Two clamps hold a dry electronics cylinder inside a flooded underwater vehicle. Design their removable upper half. Datum: the cylinder's axis.

- Cylinder: 197 mm outside, anodised aluminium that must not be scratched.
- Lower half: ends 1 mm below the axis, 140 mm out on each side. It takes upright M8 screws, 125 mm either side of the axis, driven from above with 16 mm washers.
- A flat shelf with buoyancy foam rests on top, 116 mm above the axis. Upright M6 screws hold it, 65 mm either side of the axis.
- In the sea the foam, most of which lies aft, pulls upward with about 260 N on the rear clamp and presses the front one down with about 20 N. Both get the same cap.
- The shelf is taken off at every service, so its threads must not wear out.
- Room along the cylinder: 25 mm.
- Seawater; 8 caps a year.

Polyethylene is soft enough to spare the anodising and doesn't corrode. The cap is flat in outline, so it is routed from 19.05 mm panel.

Its arch fits the 197 mm cylinder and ends 1 mm above the axis. With the lower half's gap that leaves 2 mm, so the screws grip the cylinder before the halves meet.

The ears are only 22 mm high and end 23 mm above the axis, with a 9 mm hole for each M8 screw. Above them the sides step in to 113 mm and slope to 85 mm at the top, which lets a key reach the screws from above.

Threads cut in polyethylene would wear, so the shelf's M6 screws go into steel barrel nuts. These lie in 10 mm cross holes, 14 mm under the top edge. At 65 mm from the axis there are 42 mm of plastic above the cylinder, enough for the nut and a 24 mm screw hole.

The model, in FreeCAD:

```python
"""Saddle cap, drawn lying flat: y is up from the cylinder's axis, z runs along it from the middle of the panel.
AXIS_Z and SHELF_Z are heights in the vehicle; only their difference counts here."""

import FreeCAD as App
import Part
from FreeCAD import Vector

SIDES = (1, -1)  # port, starboard
CLEAR = {3: 3.4, 4: 4.5, 5: 5.5, 6: 6.6, 8: 9, 10: 11, 12: 13}
DRILL_POINT = 0.3
AXIS_Z = 272
TUBE_D = 197
SADDLE_T = 19.05
SADDLE_HALF = 140
SADDLE_GAP = 1
CLAMP_BOLT_X = 125
CLAMP_EAR = 23
CLAMP_NECK = 113
CLAMP_TOP = 85
BARREL_NUTS = {8: (12, 20, 32), 6: (10, 14, 24)}
SHELF_Z = 388
SHELF_SCREW_X = 65
DOWN = Vector(0, -1, 0)


def pocket(mouth, d, depth, way=DOWN):
    return Part.makeCylinder(d / 2, depth, mouth, way)


def drilled(mouth, d, depth):
    """A blind hole that ends in the drill's point."""
    point = Part.makeCone(d / 2, 0, DRILL_POINT * d, mouth + DOWN * depth, DOWN)
    return pocket(mouth, d, depth).fuse(point)


CLAMP_HEIGHT = SHELF_Z - AXIS_Z
SHELF_MOUTHS = [Vector(side * SHELF_SCREW_X, CLAMP_HEIGHT, 0) for side in SIDES]


def nut_seats(mouths, thread):
    """Where barrel nuts lie across the plate, under the mouths of their screws' holes."""
    return [mouth + DOWN * BARREL_NUTS[thread][1] for mouth in mouths]


def barrel_nut_holes(mouths, thread):
    d, _, depth = BARREL_NUTS[thread]
    holes = [drilled(mouth, CLEAR[thread], depth) for mouth in mouths]
    for seat in nut_seats(mouths, thread):
        holes.append(pocket(Vector(seat.x, seat.y, SADDLE_T / 2), d, SADDLE_T, Vector(0, 0, -1)))
    return holes


def saddle_plate(edge):
    outline = edge + [(-x, y) for x, y in reversed(edge)]
    points = [Vector(x, y, -SADDLE_T / 2) for x, y in outline]
    plate = Part.Face(Part.makePolygon(points + points[:1])).extrude(Vector(0, 0, SADDLE_T))
    corners = [
        e for e in plate.Edges
        if abs(e.CenterOfMass.z) < 0.1 and e.CenterOfMass.y > SADDLE_GAP + 0.1
    ]
    plate = plate.makeFillet(5, corners)
    return plate.cut(Part.makeCylinder(TUBE_D / 2, 2 * SADDLE_T, Vector(0, 0, -SADDLE_T)))


cap = saddle_plate([(SADDLE_HALF, SADDLE_GAP), (SADDLE_HALF, CLAMP_EAR), (CLAMP_NECK, CLAMP_EAR), (CLAMP_TOP, CLAMP_HEIGHT)])
for side in SIDES:
    cap = cap.cut(pocket(Vector(side * CLAMP_BOLT_X, CLAMP_EAR, 0), CLEAR[8], CLAMP_EAR))
for hole in barrel_nut_holes(SHELF_MOUTHS, 6):
    cap = cap.cut(hole)

result = cap
Part.show(result)
```
